On top of a robot's shoulder, a 134 mm pocket gives access to the joint's screws and has to be closed flush. Around it runs a recess 163 mm in diameter and 2 mm deep, centred on the joint's axis, with six M4 threads evenly spaced on a 148 mm circle. The tallest screw head in the pocket stays 12 mm below the recess's floor. People lean a hand on this spot, say 200 N, and wipe it clean; it is taken off for greasing. We need 300 a year.

The recess asks for a flat disc. At 162 mm across it drops in with 0.5 mm all round, and 2 mm sheet brings it flush.

Stiffness is no problem at that thickness. If the rim is held firmly, 200 N at the middle of the 134 mm opening presses the disc down by about 0.13 mm. If the rim were merely supported it would be about 0.3 mm. Both are far from the 12 mm available.

Six 4.5 mm holes on the 148 mm circle leave 4.75 mm of metal to the edge. Stainless 304 is left bare, since paint on a cover that is wiped, leaned on and unscrewed would soon chip round the screw heads.

The disc is cut complete by laser, then tumbled so that its edge is safe to handle.

CAD program (CadQuery, mm):

```python
"""Shoulder cap."""

import cadquery as cq

CLEAR = {3: 3.4, 4: 4.5, 5: 5.5, 6: 6.6, 8: 9.0, 10: 11.0}  # ISO 273 medium clearance holes

CAP_D = 162
SHEET = 2

result = (
    cq.Workplane("XY")
    .circle(CAP_D / 2)
    .polarArray(148 / 2, 30, 360, 6)
    .circle(CLEAR[4] / 2)
    .extrude(SHEET)
)
```
